A motor's speed controller rides on top of a drone's 40 mm arm tube, and this part is its floor and saddle. Take the tube's axis under the controller's middle as datum, with x toward the rotor. The circuit board, 104 x 44 x 1.6 mm, has 3.2 mm holes at x = ±47, y = ±17 and its lower face 41 mm up; capacitors 12.5 mm thick and plugs hang beneath it. Thermal pads squeezed under the case press the board down, and it is potted against spray after its test. Leads drop into the tube through a 32 x 20 mm window with 6 mm corners, centred at x = -41. A metal case, 118 x 54 mm, closes down onto the floor at 25 mm. Screws at x = ±26, y = ±32 pull the case toward a strap under the tube, whose top is at 21.4 mm. A rubber lead seal stands on the floor from x = 55. Rotor vibration, about 40 Hz in hover, and spray are constant; 12,000 are used a year.

Everything here stacks on the tube, so one PA6-GF30 moulding does the locating, and it insulates the board from the carbon tube as well.

The floor is a 3 mm plate with its underside 22 mm up, 2 mm clear of the tube. Two ribs at x = ±20 carry it instead. They are cut to the tube's 20 mm radius and reach 52 degrees down each side, which gives a definite seat that can't rock. The screw lugs stop 0.6 mm above the strap, so tightening loads the ribs.

A 31.9 x 19.9 mm spigot enters the tube's window and stops the controller from sliding and turning. It is hollow, 29 x 17 mm, and the leads pass through it. The window's long sides set its length: there the round tube's wall runs from 17.3 down to 15.6 mm. A spigot that ended 17 mm up would overlap that wall by only 0.3 mm, a poor stop against turning, and leave 1.4 mm of the cut carbon edge bare beside the leads. This one ends 15 mm up, so it covers the whole edge and stands 0.6 mm past it.

Four posts hold the board 16 mm above the floor, room for the capacitors. Their 2.9 mm pins enter the board's holes and end 0.2 mm below its upper face.

CAD program (CadQuery, mm):

```python
"""Controller floor."""

import cadquery as cq

TUBE_D = 40
ESC_L = 118
ESC_W = 54
ESC_Z = 25
ESC_H = 23
ESC_SCREWS = (26, 32)
ESC_POSTS = (47, 17)
ESC_WAY_X = -41
ESC_WAY = (32, 20, 6)


def signs(x, y):
    return [(i * x, j * y) for i in (-1, 1) for j in (-1, 1)]


def rect(w, h, r, spots=((0, 0),)):
    return cq.Sketch().push(list(spots)).rect(w, h).reset().vertices().fillet(r).reset()


ESC_FLOOR = ESC_Z - 3
ESC_BOARD_Z = ESC_Z + ESC_H - 7

ribs = (
    cq.Workplane("XY", origin=(0, 0, ESC_FLOOR))
    .pushPoints([(-ESC_SCREWS[0] + 6, 0), (ESC_SCREWS[0] - 6, 0)])
    .rect(3.4, 32)
    .extrude(12 - ESC_FLOOR, taper=1)
)
tube = cq.Workplane("YZ").circle(TUBE_D / 2).extrude(40, both=True)

plate = (
    cq.Workplane("XY", origin=(0, 0, ESC_FLOOR))
    .placeSketch(rect(ESC_L, ESC_W, 5))
    .extrude(ESC_Z - ESC_FLOOR)
)
esc_lugs = (
    cq.Workplane("XY", origin=(0, 0, ESC_FLOOR))
    .placeSketch(rect(10, 12, 3.5, signs(ESC_SCREWS[0], ESC_SCREWS[1] - 1.5)))
    .extrude(ESC_Z - ESC_FLOOR, taper=1)
)

posts = (
    cq.Workplane("XY", origin=(0, 0, ESC_Z))
    .pushPoints(signs(*ESC_POSTS))
    .circle(5.5 / 2)
    .extrude(ESC_BOARD_Z - ESC_Z, taper=1)
)
pins = (
    cq.Workplane("XY", origin=(0, 0, ESC_BOARD_Z))
    .pushPoints(signs(*ESC_POSTS))
    .circle(2.9 / 2)
    .extrude(1.4)
)

# spigot that keys it to the tube and covers the window's cut edge
spigot = (
    cq.Workplane("XY", origin=(ESC_WAY_X, 0, ESC_FLOOR))
    .placeSketch(rect(*[v - 0.1 for v in ESC_WAY]))
    .extrude(15 - ESC_FLOOR, taper=0.55)
)
way = (
    cq.Workplane("XY", origin=(ESC_WAY_X, 0, ESC_Z + 1))
    .placeSketch(rect(ESC_WAY[0] - 3, ESC_WAY[1] - 3, ESC_WAY[2] - 1.5))
    .extrude(14 - (ESC_Z + 1), taper=0.55)
)
screws = (
    cq.Workplane("XY", origin=(0, 0, ESC_FLOOR - 1))
    .pushPoints(signs(*ESC_SCREWS))
    .circle(4 / 2)
    .extrude(ESC_Z - ESC_FLOOR + 2)
)

floor = (
    ribs.cut(tube)
    .union(plate)
    .union(esc_lugs)
    .union(posts)
    .union(pins)
    .union(spigot)
    .cut(way)
    .cut(screws)
)

result = floor
```
